On top of each foot of a white toy robot sits a small accent that must read as metallic blue. It stands on a nearly flat land about 18 mm across, which slopes 24° toward the toe and is crossed in the middle by the seam of the two ABS foot halves. From the seam, each half's land falls 1° outward for draft. A slot of 2.1 x 5.1 mm, longer fore and aft, lies in the middle of the land and goes through the 1.5 mm wall; the space below is free for a few millimetres. It carries no working load, but it gets knocks and picking fingers and must not come off. With two on each robot, the factory needs 400,000 a year.

A separate ABS moulding can be sprayed blue from above before it meets the white foot, so nothing needs masking and its underside stays bare for the cement. ABS also cements well to the ABS shell.

The shape is a low dome, 15.5 x 16 mm and 4.4 mm high, which fits within the 18 mm land. Its curved top gives fingers little to pull on.

It is hollow, with 1.2 mm at the crown, because a solid dome would sink as it cools and the metallic paint would show it. The rim stays about 1.9 mm wide and gives the dome roughly 80 mm² to sit on. As the land falls away from the seam, the rim's sides stand up to 0.14 mm off it, so the cement must be a thick one that fills this gap.

A tab of nearly 2 x 5 mm runs from the roof down through the slot, 1.8 mm below the rim. It sets the dome's direction, adds glued area and bridges the foot's seam. It is an I in section, with walls of about 0.7 mm, because a solid tab would be 2 mm thick where it meets the 1.2 mm roof, and would leave a sink mark on the crown that the paint shows. The I fits the slot as closely as a solid tab would, and draws straight off the core.

CAD program (CadQuery, mm):

```python
"""Instep dome."""

import math
import cadquery as cq

WALL = 1.5
CORE_DRAFT = 0.6
INSTEP_DOME = (15.5, 16, 4.4)
DOME_TAB = WALL + 0.3  # under each blue dome
TAB_WALL = 0.7  # thin enough not to sink the crown


def slope(angle):
    return math.tan(math.radians(angle))


def dome(size, wall=0.0):
    """An oval dome with a low rim on z = 0, or the hollow under it."""
    across, along, height, rim = size[0] / 2 - 1.6 * wall, size[1] / 2 - 1.6 * wall, size[2] - wall, 0.3 if wall else 0.9
    radius = (across**2 + (height - rim) ** 2) / (2 * (height - rim))
    edge, middle, top = ((r, height - radius + math.sqrt(radius**2 - r**2)) for r in (across, across / 2, 0))
    cap = (
        cq.Workplane("XZ")
        .moveTo(*edge)
        .threePointArc(middle, top)
        .lineTo(0, 0)
        .lineTo(across + 0.02, 0)
        .close()
        .revolve(360, (0, 0, 0), (0, 1, 0))
    )
    stretch = cq.Matrix([[1, 0, 0, 0], [0, along / across, 0, 0], [0, 0, 1, 0], [0, 0, 0, 1]])
    return cq.Workplane(obj=cap.val().transformGeometry(stretch))


def tab_bar(wide, long, v=0.0):
    """A bar of the tab, centred on y = v, that widens upward into the crown."""
    height = DOME_TAB + size[2] - 1.1
    low = -0.03
    high = low + height * slope(CORE_DRAFT)
    return (
        cq.Workplane("XY", origin=(0, v, -DOME_TAB))
        .rect(wide + 2 * low, long + 2 * low)
        .workplane(offset=height)
        .rect(wide + 2 * high, long + 2 * high)
        .loft(ruled=True)
    )


size = INSTEP_DOME
tab = (2, 5)

trim = dome(size).cut(dome(size, 1.2))

# The tab is an I in section: a web along the foot and a flange at each end
flange = (tab[1] - TAB_WALL) / 2
trim = (
    trim.union(tab_bar(TAB_WALL, tab[1] - 0.6))
    .union(tab_bar(tab[0], TAB_WALL, -flange))
    .union(tab_bar(tab[0], TAB_WALL, flange))
)

result = trim
```
